- Holds the motor that rolls a welding robot's forearm, and sets its belt tension.
- Datum: elbow axis and arm mid-plane; x back, y across, z up.
- Motor: 60 mm flange facing forward at x −121.5, shaft at y −35, z 117.6; 50 mm pilot, four M4 on a 70 mm circle.
- The driven pulley is at y 0, z 200; the belt's middle runs at x −143.5. Its centre distance needs ±1 mm of adjustment.
- Belt pull on the shaft: up to 130 N.
- Deck: z 72, flat from x −66, with M5 holes at x −56 and −28, y 24.
- Also carries a conduit clamp with one M6 screw at y 46, z 130.
- Room: wall at x −130; guard plate above z 153 (above 174 beyond y 27); cover inside y −73 and 62.
- 400 a year.

An angle bracket joins the upright motor face to the deck. It is laser cut from 6.35 mm S235, bent once, tapped and zinc plated. The thickness gives the M4 and M6 screws enough thread without nuts, which the narrow gap to the wall wouldn't admit.

Belt pull bends the foot at its front slot: 130 N × 87 mm over 272 mm³ is 42 MPa, low for S235.

The slots run across the arm, with 6 mm of travel. The motor sits 35 mm to one side of the driven pulley, so sliding it 3 mm changes the centre distance by about 1.1 mm.

The foot is only 52 mm wide, while the motor plate reaches out to y −68. A 7 mm notch beside the bend keeps that plate flat while the foot is folded. The top edge steps from z 151 to 172 and stays 2 mm under the guard.

The part in CadQuery (millimetres):

```python
"""Roll motor mount. Slides on its slots to tension the roll belt"""

import math
import cadquery as cq

ROLL_OFFSET = 200
STRAP = 6.35
STRAP_BEND = 9
CLEAR = {3: 3.4, 4: 4.5, 5: 5.5, 6: 6.6, 8: 9, 10: 11, 12: 13.5, 16: 18}
ROLL_SERVO = {"pilot": 50, "circle": 70, "screw": 4}
BELT_PITCH = 5
ROLL_TEETH = (32, 44)
ROLL_BELT = 370


def belt_reach(length, counts, offset):
    """How far along from its driven pulley a belt of this pitch length puts a motor that stands offset to one side."""
    straight, step = length - BELT_PITCH * sum(counts) / 2, BELT_PITCH * (counts[1] - counts[0]) / math.pi
    centres = (straight + math.sqrt(straight ** 2 - 2 * step ** 2)) / 4
    return round(math.sqrt(centres ** 2 - offset ** 2), 1)


ELBOW_DECK = 72
ROLL_MOTOR_X = -121.5
ROLL_MOTOR_Y, ELBOW_CLAMP_AT = -35, (46, 130)
ROLL_MOTOR_AT = (ROLL_MOTOR_Y, ROLL_OFFSET - belt_reach(ROLL_BELT, ROLL_TEETH, ROLL_MOTOR_Y))

MOUNT_SCREWS = [(-56, 24), (-28, 24)]

x = ROLL_MOTOR_X - STRAP
back = cq.Workplane("YZ", origin=(x, 0, 0))

# Bent strap
strap = (
    cq.Workplane("XZ", origin=(0, 6, 0))
    .polyline([(x, 172), (x, ELBOW_DECK), (-18, ELBOW_DECK), (-18, ELBOW_DECK + STRAP),
               (ROLL_MOTOR_X, ELBOW_DECK + STRAP), (ROLL_MOTOR_X, 172)])
    .close()
    .extrude(-52)
    .edges("|Y").edges(cq.selectors.NearestToPointSelector((x, 32, ELBOW_DECK)))
    .fillet(STRAP_BEND + STRAP)
    .edges("|Y").edges(cq.selectors.NearestToPointSelector((ROLL_MOTOR_X, 32, ELBOW_DECK + STRAP)))
    .fillet(STRAP_BEND)
)

# Motor plate, with a relief notch beside the bend
plate = (
    back.polyline([(-68, 80), (-1, 80), (-1, 94), (6, 94), (6, 90), (32, 90), (32, 151), (-68, 151)])
    .close()
    .extrude(STRAP)
    .edges("|X").edges("<Y").fillet(6)
    .edges("|X").edges(cq.selectors.BoxSelector((x - 1, -2, 79), (ROLL_MOTOR_X + 1, 0, 95))).fillet(3)
    .edges("|X").edges(cq.selectors.BoxSelector((x - 1, 5, 93), (ROLL_MOTOR_X + 1, 7, 95))).fillet(3)
)

# Above the plate only the clamp's tongue stands
above = (
    cq.Workplane("XY", origin=(x, -80, 151))
    .box(STRAP, 112, 39, centered=False)
    .edges("|X").fillet(6)
)

pilot = back.center(*ROLL_MOTOR_AT).circle((ROLL_SERVO["pilot"] + 0.5) / 2).extrude(STRAP)
slots = (
    cq.Workplane("XY", origin=(0, 0, ELBOW_DECK))
    .pushPoints(MOUNT_SCREWS)
    .slot2D(6 + CLEAR[5], CLEAR[5], 90)
    .extrude(STRAP)
)
motor_screws = (
    back.center(*ROLL_MOTOR_AT)
    .polarArray(ROLL_SERVO["circle"] / 2, 45, 360, 4)
    .circle(ROLL_SERVO["screw"] / 2)
    .extrude(STRAP)
)
clamp_screw = back.center(*ELBOW_CLAMP_AT).circle(6 / 2).extrude(STRAP)

mount = (
    strap.union(plate)
    .cut(above)
    .cut(pilot)
    .cut(slots)
    .cut(motor_screws)
    .cut(clamp_screw)
)

result = mount
```
